- Two of these, on parallel axles 70 mm apart, let a rubber band drive a toy car's front wheels from its rear axle.
- Axle: plain steel, 1.98 to 2.01 mm before a thin zinc plating. No flat, no glue.
- Along the axle there are 4 mm between a 5 mm sleeve on one side and a 5.5 mm wheel hub on the other. The tyre's edge lies 0.5 mm beyond that hub's end.
- Band: 1.1 mm square, 50 mm across when slack.
- The band's upper run passes over the car's deck, whose top is 6.2 mm above the axles' centres. A 0.8 mm wire lies on the deck there.
- The floor is 17.5 mm below the axles.
- Torque: up to 4 mN m. Slipping under overload is welcome.
- 40,000 a year, pressed on by children.

The band's upper run has to clear the wire on the deck. A groove floor 17.4 mm across puts the run 2.5 mm above the deck and 1.7 mm above the wire. It stretches the band by about a quarter, from 157 to 195 mm round. At 4 mN m the band pulls about 0.45 N.

The groove is 1.3 mm deep and opens from 1.2 to 1.7 mm, so the 1.1 mm band drops in and stays. The rim is 20 mm across.

I mould it in acetal, which suits 40,000 a year. Two slides form the groove. Recesses on both faces leave a 1.4 mm web and keep the walls thin.

The 1.94 mm bore grips the plain axle, with a lead-in at each end. Both sides are alike, so it can't be fitted the wrong way round. The hub is 4 mm long and the rim 3.2 mm wide, which holds the rim 0.9 mm off the tyre.

CAD program (build123d, mm):

```python
"""Pulley."""

from build123d import *

ROOT_R = 0.4
PRESS_D = 1.94
LEAD_IN = 0.25
PULLEY_D, PULLEY_W, PULLEY_WEB, PULLEY_RECESS_D = 20, 3.2, 1.4, 15.4
PULLEY_HUB_D, PULLEY_HUB_L = 5.5, 4
GROOVE_D, GROOVE_FLOOR, GROOVE_MOUTH = 17.4, 1.2, 1.7
SIDES = (-1, 1)


def press_bore(start, end):
    """Half section of a hub's bore on a 2 mm shaft, with a lead-in at each end."""
    r = PRESS_D / 2
    return [(r + LEAD_IN, end), (r, end - LEAD_IN), (r, start + LEAD_IN), (r + LEAD_IN, start)]


def circles(part, z, *radii):
    """The round edges of a turned shape at a height, each the nearest to a radius."""
    level = part.edges().filter_by(GeomType.CIRCLE).filter_by_position(Axis.Z, z - 0.01, z + 0.01)
    return [min(level, key=lambda edge: abs(edge.radius - radius)) for radius in radii]


hub, recess, lean = PULLEY_HUB_D / 2, PULLEY_RECESS_D / 2, 0.1
face = [(GROOVE_D / 2, GROOVE_FLOOR / 2), (PULLEY_D / 2, GROOVE_MOUTH / 2), (PULLEY_D / 2, PULLEY_W / 2), (recess, PULLEY_W / 2),
        (recess - lean, PULLEY_WEB / 2), (hub + lean, PULLEY_WEB / 2), (hub, PULLEY_HUB_L / 2)]
with BuildPart() as part:
    with BuildSketch(Plane.XZ):
        Polygon(*face, *press_bore(-PULLEY_HUB_L / 2, PULLEY_HUB_L / 2), *[(r, -z) for r, z in reversed(face)], align=None)
    revolve(axis=Axis.Z)
    for side in SIDES:
        fillet(circles(part, side * PULLEY_WEB / 2, hub, recess), ROOT_R)

result = part.part
```
